Please design the piece that holds a ball bearing's inner ring on the end of a ball screw. The ring has a 10 mm bore, is 12.6 outside and 7 wide, and rests against a collar on the screw at its other side.

Measured from the ring's outer face, the screw's journal ends 1.7 inside the bore and has an M4 thread in its end. A label closes the housing 1.2 outside that face and must not be touched. The housing's bore around the cap is 17.

The piece turns with the screw at up to 960 rpm. It takes 376 N of thrust in one direction, and 1,240 N if the motor stalls; the clamping force should be about twice that. The room is dry but dusty. A thousand a year are needed.

There is 1.2 mm outside the ring, yet a countersunk M4 head is about 2.5 deep. So the cap reaches into the bearing: a rim 12.4 across and 0.9 thick lies on the inner ring, and a 9.9 mm spigot goes 1.4 into the bore. The head sinks through both, and the rim stays 0.3 clear of the label.

The spigot stops 0.3 short of the journal, so the screw's pull goes into the ring and not the shaft end. It also centres the cap.

At 2 N m the screw clamps with 2 / (0.2 x 0.004) = 2.5 kN. The rim then shears at 2,500 / (π x 9.9 x 0.9) = 89 MPa, which C45 carries easily. The cap is turned, countersunk and parted off in one chucking, then blackened. The parted end touches nothing.

The part in build123d (millimetres):

```python
"""Journal cap. It lies with z = 0 on the bearing's inner ring, and its spigot stops short of the journal."""

from build123d import *

FLAT_HEAD, FLAT_HEAD_SUNK = 2.24, 0.05  # ISO 10642: head over thread diameter; its top under the face
EDGE = 0.3  # chamfer of outside edges
END_BEARING = (10, 12.6, 19, 7)  # 3800-2Z, double-row angular contact
END_M = 4
CAP_T = 0.9
CAP_HOLE_D = 5.5
SPIGOT_D = END_BEARING[0] - 0.1
SPIGOT_L = 1.4
COLLAR_D = 12.4
LOW = (Align.CENTER, Align.CENTER, Align.MIN)
HIGH = (Align.CENTER, Align.CENTER, Align.MAX)


def sink_d(size):
    """The mouth of the countersink for an ISO 10642 screw."""
    return FLAT_HEAD * size + 2 * FLAT_HEAD_SUNK


def rim(part, diameter, z):
    """The round edges of that diameter at that height."""
    return [e for e in part.edges().filter_by(GeomType.CIRCLE) if abs(2 * e.radius - diameter) < 1e-3 and abs(e.arc_center.Z - z) < 1e-3]


with BuildPart() as cap:
    Cylinder(COLLAR_D / 2, CAP_T, align=LOW)
    Cylinder(SPIGOT_D / 2, SPIGOT_L, align=HIGH)
    chamfer(rim(cap, SPIGOT_D, -SPIGOT_L), EDGE)
    with Locations((0, 0, CAP_T)):
        CounterSinkHole(CAP_HOLE_D / 2, sink_d(END_M) / 2, counter_sink_angle=90)

result = cap.part
```
